Datum: the post's axis, x outward, y away from the wall it bolts to, z above the rail.
- Guides one lifting post of a pallet shuttle and houses the gear that lifts it.
- Post: 31.94 mm, upright, toothed on its inner side, 40 mm stroke under grease.
- Gear shaft along y at x -33, z 90, in two bearings 52 x 15. Between them sits a gear 51.4 across and 30 long.
- Wall face at y -30: M8 screws at x -57 and 23, z 66 and 140; 8 mm dowels at (-57, 122) and (24, 117), which must be releasable.
- A 38 mm washer under the post must be stopped at z 67.
- On top: a wiper 40 x 4 and a cover with M3 screws at x ±26. The top may not exceed z 154.
- 3.8 kN per post, 1.4 kN sideways, about 7 kN on the bearing at the wall.
- 600 a year.

The post slides in this housing and is pushed sideways by the teeth. Cast iron makes a good greased slide, so the 32 mm bore needs no bush. I mill the part from a block of 98 x 63 x 97 mm.

The two bores have to sit 33 mm apart and square, or the teeth mesh badly, so they are bored together. The gear bore is 52 mm wide and 60 deep from the wall face, just bearing, gear and bearing: 15 + 30 + 15. A 44 mm opening behind leaves a 3 mm lip as a stop.

Below, a 41 mm pocket ends at z 67 and stops the washer. Alone, this pocket would leave only 0.2 mm of iron under the gear bore, at x -20.5, and it would break off into the gear. So I mill a slot 8 mm wide and 28 long from below, from x -22 to -14, up into the gear bore. The ledge beside it is at least 3.6 mm thick, the slot ends 1 mm short of each bearing, and the washer still lands on four fifths of the ring. The M8 threads are 18 mm deep. The dowel holes go right through, so a dowel can be driven on into the housing to free it.

CAD program (OpenSCAD, mm):

```openscad
// Right jack.

$fn = 96;
eps = 0.01;

PITCH = [[3, 0.5], [4, 0.7], [5, 0.8], [6, 1], [8, 1.25], [12, 1.75]];  // ISO metric coarse
DRILL_POINT = 140;
BEARING_D = 52;
BEARING_SHOULDER = 44;
MODULE = 2;
SKIN = 2;
BAR_X = 283;
BAR_T = 15;
BAR_TOP = 224;
LIFT_STROKE = 40;
OVERTRAVEL = 1;  // from each working end of the lift to its steel stop
AISLE_D = 150;
AISLE_X = 363;
AISLE_Z = AISLE_D / 2;
AXLE_GEAR_TEETH = 40;
AISLE_PINION_TEETH = 30;
AISLE_MOTOR_X = -307;
AISLE_CENTRES = MODULE * (AXLE_GEAR_TEETH + AISLE_PINION_TEETH) / 2;
AISLE_MESH = acos((AISLE_MOTOR_X + AISLE_X) / AISLE_CENTRES);
AISLE_MOTOR_Z = AISLE_Z + AISLE_CENTRES * sin(AISLE_MESH);
POST_D = 32;
LIFT_X = 250;
LIFT_Z = 90;
JACK_OFFSET = BAR_X - LIFT_X;
FLANGE_T = 12;
FLANGE_Z = BAR_TOP - BAR_T - FLANGE_T;
POST_Z0 = 66;
JACK_X0 = -66;
JACK_X1 = 32;
JACK_HALF = 30;
JACK_BACK = 33;
JACK_Z0 = 57;
JACK_Z1 = FLANGE_Z - LIFT_STROKE - OVERTRAVEL - SKIN;
JACK_SCREWS = [for (u = [-57, 23], v = [66, 140]) [u, v]];
JACK_TAP_DEEP = 18;
JACK_DOWELS = [[JACK_SCREWS[0][0], 122], [-AISLE_MOTOR_X - BAR_X, AISLE_MOTOR_Z]];
WIPER_D = 40;
WIPER_H = 4;
WASHER_ROOM = 41;
LEDGE_SLOT_X = -18;
LEDGE_SLOT = [28, 8];  // takes away the thin ledge between the washer's pocket and the gear bore; ends short of the bearings
JACK_COVER_SCREWS = [[-26, 0], [26, 0]];
JACK_COVER_TAP = 7;

// A blind thread into -z, with its tap drill and drill point.
module tapped(d, deep) {
    pitch = lookup(d, PITCH);
    core = d - pitch;
    drilled = deep + 3 * pitch;
    point = core / 2 / tan(DRILL_POINT / 2);
    rotate_extrude()
        polygon([
            [0, -drilled - point],
            [core / 2, -drilled],
            [core / 2, -deep],
            [d / 2, -deep],
            [d / 2, eps],
            [0, eps]
        ]);
}

// A place on the front face, with -z into the housing.
module front(u, v) {
    translate([u, -JACK_HALF, v]) rotate([90, 0, 0]) children();
}

module ledge_slot() {
    travel = (LEDGE_SLOT[0] - LEDGE_SLOT[1]) / 2;
    translate([LEDGE_SLOT_X, 0, JACK_Z0 - eps])
        linear_extrude(LIFT_Z - JACK_Z0 + eps)
            hull()
                for (y = [-travel, travel])
                    translate([0, y]) circle(d = LEDGE_SLOT[1]);
}

module gear_bore() {
    through = JACK_HALF + JACK_BACK;
    front(-JACK_OFFSET, LIFT_Z) {
        translate([0, 0, -through - eps])
            cylinder(d = BEARING_SHOULDER, h = through + 2 * eps);
        translate([0, 0, -2 * JACK_HALF])
            cylinder(d = BEARING_D, h = 2 * JACK_HALF + eps);
    }
}

difference() {
    translate([JACK_X0, -JACK_HALF, JACK_Z0])
        cube([JACK_X1 - JACK_X0, JACK_HALF + JACK_BACK, JACK_Z1 - JACK_Z0]);

    translate([0, 0, JACK_Z0 - eps])
        cylinder(d = POST_D, h = JACK_Z1 - JACK_Z0 + 2 * eps);
    translate([0, 0, JACK_Z1 - WIPER_H])
        cylinder(d = WIPER_D, h = WIPER_H + eps);
    translate([0, 0, JACK_Z0 - eps])
        cylinder(d = WASHER_ROOM, h = POST_Z0 + OVERTRAVEL - JACK_Z0 + eps);

    ledge_slot();  // from below, up into the gear bore
    gear_bore();

    for (p = JACK_SCREWS)
        front(p[0], p[1]) tapped(8, JACK_TAP_DEEP);

    // 8 H7, through: a dowel is driven on into it to free the jack
    for (p = JACK_DOWELS)
        front(p[0], p[1])
            translate([0, 0, -JACK_HALF - JACK_BACK - eps])
                cylinder(r = 4, h = JACK_HALF + JACK_BACK + 2 * eps);

    for (p = JACK_COVER_SCREWS)
        translate([p[0], p[1], JACK_Z1]) tapped(3, JACK_COVER_TAP);
}
```
